Datum: the front road wheel's axle; "behind" is towards the rear.

- Job: carry the road wheels of one rubber track under a 250 kg mower, and the parts welded on above them.
- Four wheels, 136 mm in diameter and 118 mm wide, at 0, 230, 460 and 690 mm behind. Each turns on an M16 through bolt, held at both ends; the stack on the bolt is 123.4 mm long.
- A front idler disc, 150 mm in diameter and 20 mm thick, has its axis 102 mm above and 61 mm ahead, and can move 40 mm back. It dips between the front wheel's two discs, which are 68 mm apart on a 50 mm hub.
- A 48 mm square guide for the idler lies on top, centred at the idler's height.
- The frame rests on the beam 24, 381 and 652 mm behind.
- Load: half the machine, 1,230 N, on any one wheel.
- Mud, stones and wet grass.
- 600 a year.

Holding each axle at both ends calls for a flank on either side of the wheels, so the beam is a channel open at the bottom. It is laser cut from 4 mm S235 and folded twice. At 132 mm outside it is 124 mm inside, 0.6 more than the wheel stack, and the bolts draw that in. The idler guide's height puts the top 78 mm above the axles, which leaves 6 mm over the wheels.

Scallops between the wheels let mud fall out. They leave the flanks 72 mm deep, and there a wheel load at mid-span, even without the middle support, gives 1,230 × 628 / 4 = 193 N m, about 18 MPa. That keeps a wide reserve for shocks.

The idler dips below the beam's top, so a 28 mm slot is open to the front and ends about 8 mm behind the disc when it is drawn fully back. The axle holes are 16.5 mm.

The model, in build123d:

```python
"""Track beam. The front is -y and z is up from the ground; the front road wheel's axle, the brief's datum, is at y = -324, z = 108."""

from build123d import *

BAND_T = 27
TREAD_H = 13
WHEEL_R, WHEEL_PITCH, WHEEL_FRONT = 68, 230, -324
WHEEL_Z = TREAD_H + BAND_T + WHEEL_R
WHEEL_Y = [WHEEL_FRONT + k * WHEEL_PITCH for k in range(4)]
IDLER_Y, IDLER_R, IDLER_W, IDLER_TRAVEL = -385, 75, 20, 40
PLATE = 4
BEAM_W, BEAM_TOP, BEAM_LOW, BEAM_FRONT, BEAM_REAR, BEAM_NOSE = 132, 186, 87, -328, 388, 24
SCALLOP_R, SCALLOP_TOP = 125, 114
CUT, KEEP = Mode.SUBTRACT, Mode.INTERSECT


def outline(corners):
    """A polygon of (x, y) or (x, y, corner radius)."""
    with BuildSketch() as sketch:
        with BuildLine():
            Polyline([c[:2] for c in corners], close=True)
        make_face()
        for x, y, radius in (c for c in corners if len(c) == 3):
            fillet(sketch.vertices().sort_by_distance((x, y, 0))[0], radius)
    face = sketch.face()
    return face if face.normal_at().Z > 0 else -face


def folded(path, t, radius=None):
    """The section of a folded sheet: path is its outer face and turns clockwise or anticlockwise at each bend; the metal lies to the right."""
    radius = radius or t
    points = [Vector(p) for p in path]
    ways = [(b - a).normalized() for a, b in zip(points, points[1:])]
    left, right = [], []
    for point, a, b in zip(points, ways[:1] + ways, ways + ways[-1:]):
        other = point + Vector(a.Y + b.Y, -a.X - b.X) * (t / (1 + a.dot(b)))
        turn = a.cross(b).Z
        radii = [(), ()] if abs(turn) < 1e-6 else [(radius + t,), (radius,)] if turn < 0 else [(radius,), (radius + t,)]
        left.append((point.X, point.Y, *radii[0]))
        right.append((other.X, other.Y, *radii[1]))
    return outline(left + right[::-1])


def arch(width, low, top, t):
    """A folded U that opens downward."""
    return folded([(-width / 2, low), (-width / 2, top), (width / 2, top), (width / 2, low)], t)


def block(x, y, z, radius=0, mode=Mode.ADD, plane=Plane.XY):
    """A prism between (from, to) on each axis of the plane, with its upright edges rounded; a single number is a width about 0."""
    x, y, z = ((-v / 2, v / 2) if isinstance(v, (int, float)) else sorted(v) for v in (x, y, z))
    corners = [(x[i], y[j], radius)[:3 if radius else 2] for i, j in ((0, 0), (1, 0), (1, 1), (0, 1))]
    extrude(plane.offset(z[0]) * outline(corners), z[1] - z[0], plane.z_dir, mode=mode)


def rounds(d, z0, z1, at=((0, 0),), mode=Mode.ADD, plane=Plane.XY):
    """Round bosses along the plane's normal."""
    with Locations([Location(plane) * Pos(x, y, (z0 + z1) / 2) for x, y in at]):
        Cylinder(d / 2, abs(z1 - z0), mode=mode)


def holes(d, at=((0, 0),), z=(-1000, 1000), plane=Plane.XY):
    rounds(d, *z, at, CUT, plane)


SIDE, FRONT = Plane.YZ, Plane.XZ  # sketch planes: (y, z) and (x, z)

straight = BEAM_TOP - 2 * PLATE
with BuildPart() as beam:
    extrude(FRONT * arch(BEAM_W, BEAM_LOW, BEAM_TOP, PLATE), 450, both=True)
    with BuildSketch(SIDE) as side:
        add(outline([(BEAM_FRONT, BEAM_TOP), (BEAM_FRONT, straight), (BEAM_FRONT - BEAM_NOSE, BEAM_LOW, 18),
                     (BEAM_REAR + BEAM_NOSE, BEAM_LOW, 18), (BEAM_REAR, straight), (BEAM_REAR, BEAM_TOP)]))
        with Locations([(y + WHEEL_PITCH / 2, SCALLOP_TOP - SCALLOP_R) for y in WHEEL_Y[:-1]]):
            Circle(SCALLOP_R, mode=CUT)
        fillet(side.vertices().group_by(Axis.Y)[0].sort_by(Axis.X)[1:-1], 60)
    extrude(amount=BEAM_W, both=True, mode=KEEP)
    holes(16.5, [(y, WHEEL_Z) for y in WHEEL_Y], plane=SIDE)
    block(IDLER_W + 8, (BEAM_FRONT - 20, IDLER_Y + IDLER_TRAVEL + IDLER_R + 4), (straight, BEAM_TOP), 4, CUT)  # room for the idler

result = beam.part
```
